Beside each wheel of a rail cart, a carbon brush presses with 20 N on a live ring. Its holder, about 1 kg, sits on an insulating plate that needs a support from the frame. Measure inward from the ring's running face and upward from the axle. The frame offers a vertical web, 15 mm thick, from 51.5 to 66.5 mm inward, whose lower edge is 152 mm up. The insulating plate takes two M8 screws, 39 and 69 mm inward and 100 mm up. Its mounting face is 142 mm from the axle along the cart, and a bearing seat on the web ends at 125 mm. Bare steel must stay 25 mm from the ring. The holder's 3 mm gap must survive jolts. Quantity: 200 a year.

The load is tiny; position and stiffness matter. Only 17 mm is free between the bearing seat and the insulating plate, so a flat 10 mm plate standing across the web fits, and it is stiff in the plane in which the brush pushes.

I shape it as a hook. Its upper edge bears against the underside of the web, and an arm runs 90 mm up the web's inner side. Two edges at right angles locate it for welding and give long seams. Below, the plate spreads to hold both screws. Its front edge stops exactly 25 mm from the live ring, and the upper front corner slopes away.

Laser cutting S235 gives the whole outline at once. The M8 threads are tapped in the 10 mm thickness after welding, so that heat and spatter cannot spoil them.

CAD program (CadQuery, mm):

```python
"""Brush hanger. Hooks under the inner web, over the brush.

x = 0 lies 3 inward of the ring's running face, and x runs toward the ring, so places further inward are negative; y is up from the axle."""

import cadquery as cq

RAIL_HEAD = 51
GAUGE = 1435  # between the inner faces of the heads
PLATE = 15  # deck, webs and ribs
WHEEL_X = (GAUGE + RAIL_HEAD) / 2
TREAD_W = 85
FLANGE_T = 20
RIM_HALF = (TREAD_W + FLANGE_T) / 2
RING_T = 6
RING_X = WHEEL_X - RIM_HALF - RING_T  # the face that the brush runs on
BEAM_W = 250
BAY_X = WHEEL_X - BEAM_W / 2
CORNER = 120
ADJUST = 4
SHIM_T = ADJUST
SEAT_T = 28
SEAT_BACK = CORNER + SHIM_T + SEAT_T
HOLDER_GAP = 3
HOLDER_X = RING_X - HOLDER_GAP
INSULATOR_RISE = 100
INSULATOR_SCREWS = (36, 66)
HANGER_W, HANGER_T, HANGER_GAP = 55, 10, 25  # the last: from the frame's steel to the live ring

INSULATOR_HOLES = [(-x, INSULATOR_RISE) for x in INSULATOR_SCREWS]

web, edge, low = BAY_X - HOLDER_X, SEAT_BACK, INSULATOR_RISE - 25
front, back = HOLDER_GAP - HANGER_GAP, web - HANGER_W
shape = [
    (front, low),
    (front, edge - 25),
    (web + PLATE, edge),
    (web, edge),
    (web, edge + 90),
    (web - 20, edge + 90),
    (back, edge),
    (back, low + 25),
    (back + 25, low),
]

result = (
    cq.Workplane("XY")
    .polyline(shape)
    .close()
    .extrude(HANGER_T / 2, both=True)
    .edges("|Z")
    .edges(">X")
    .edges("<Y")
    .fillet(5)
    .faces(">Z")
    .workplane(origin=(0, 0, 0))
    .pushPoints(INSULATOR_HOLES)
    .hole(8)
)
```
